A spraying drone stands on two skids; this is the right one. Datum: the floor under the craft's centre, x to the left, y rearward, z up, in mm.

- Two sockets, 25.2 bore and 46 deep, open downward. Their upper ends are at (-166.5, -330, 559) and (-166.5, 295, 449). Both axes lean 10° in side view, running forward as they go down.
- An M5 bolt crosses each socket along x, 24 below that upper end.
- Two rubber sleeves, 54 long and 40 outside, slip on at y -320 and 314 and are the only things to touch the floor.
- Feet of the two skids at least 480 apart, for stability.
- Crossbars will be clamped to both legs at z 306, on straight tube.
- Landing load 784 N a foot, without bending.
- Outdoors, wet, with farm chemicals. 1,200 a year.

One continuous tube does the whole job: leg, runner, leg. The sockets set 25 mm outside; I take a 1.5 mm wall in 6061-T6. The worst place is the bend beside a foot, whose outermost point is about 108 mm from the foot's centre: 784 N x 108 mm / 614 mm³ = 138 MPa, half of yield.

The tube has eight bends, all at 80 mm radius, so one bending die serves. That is 3.2 diameters, tight for hard tube, so it is bent on a mandrel in the softer T4 temper and aged to T6 afterwards. Annealed tube won't do: ageing alone doesn't harden it.

The legs leave the sockets straight, then lean out 11°, which puts the feet 259 mm out in front and 245 mm behind. Between the feet the runner rises to 143 mm, to clear uneven ground. The two 5.5 mm cross holes are drilled last, in a jig, because bending and ageing would shift them.

The part in FreeCAD (millimetres):

```python
"""Skid right."""

import FreeCAD as App
import Part
from FreeCAD import Vector
from math import hypot, radians, sin, tan

X = Vector(1, 0, 0)
Z = Vector(0, 0, 1)
CLEAR = {3: 3.4, 4: 4.5, 5: 5.5, 6: 6.6, 8: 8.4}
FRAME = App.Placement(Vector(0, -4, 537), App.Rotation(X, -10))
RAIL_X = 175
RAIL_H = 70
RAIL_TOP = RAIL_H / 2
SKID_D, SKID_WALL, SKID_BEND, SKID_Z, LEG_LEAN = 25, 1.5, 80, 20, 11
FRONT_LEG_Y = -325
REAR_LEG_Y = 310
LEG_OFFSET = 8.5
LEG_DROP = 75
LEG_BOLT_DROP = 24
SKID_RUN = [(-448, SKID_Z), (-215, SKID_Z), (-118, 143), (95, 143), (190, SKID_Z), (474, SKID_Z)]  # corners of the runner: y, z


def leg_top(y):
    """The upper end of a leg, in its socket; in FRAME's coordinates, which lean with the sockets."""
    return Vector(RAIL_X - LEG_OFFSET, y, -RAIL_TOP)


def skid_corners():
    """The left skid's centre line, from the front mount to the rear one."""
    ends = [[FRAME.multVec(leg_top(y)), FRAME.multVec(leg_top(y) - Z * LEG_DROP)] for y in (FRONT_LEG_Y, REAR_LEG_Y)]
    feet = [knee.x + tan(radians(LEG_LEAN)) * hypot(knee.y - y, knee.z - z) for (_, knee), (y, z) in zip(ends, (SKID_RUN[0], SKID_RUN[-1]))]
    runner = [Vector(feet[k > 2] - (z - SKID_Z) * tan(radians(LEG_LEAN)), y, z) for k, (y, z) in enumerate(SKID_RUN)]
    return [*ends[0], *runner, *ends[1][::-1]]


def rounded_path(points, radius):
    """An open wire through the points, with an arc at each inner corner."""
    edges = []
    start = points[0]
    for before, corner, after in zip(points, points[1:], points[2:]):
        u = (before - corner).normalize()
        v = (after - corner).normalize()
        half = u.getAngle(v) / 2
        reach = radius / tan(half)
        arc_start = corner + u * reach
        arc_end = corner + v * reach
        arc_middle = corner + (u + v).normalize() * (radius / sin(half) - radius)
        edges.append(Part.LineSegment(start, arc_start).toShape())
        edges.append(Part.Arc(arc_start, arc_middle, arc_end).toShape())
        start = arc_end
    edges.append(Part.LineSegment(start, points[-1]).toShape())
    return Part.Wire(edges)


def skid_holes():
    """Drills for the leg bolts, from the outer side right through the tube."""
    drills = []
    for y in (FRONT_LEG_Y, REAR_LEG_Y):
        at = FRAME.multVec(leg_top(y) + X * (SKID_D / 2) - Z * LEG_BOLT_DROP)
        drills.append(Part.makeCylinder(CLEAR[5] / 2, SKID_D + 2, at + X, -X))
    return drills


def make_skid_left():
    corners = skid_corners()
    path = rounded_path(corners, SKID_BEND)

    def rod(radius):
        profile = Part.Wire(Part.Circle(corners[0], corners[1] - corners[0], radius).toShape())
        return path.makePipeShell([profile], True, False)

    skid = rod(SKID_D / 2).cut(rod(SKID_D / 2 - SKID_WALL))
    return skid.cut(skid_holes())


result = make_skid_left().mirror(Vector(0, 0, 0), X)
Part.show(result)
```
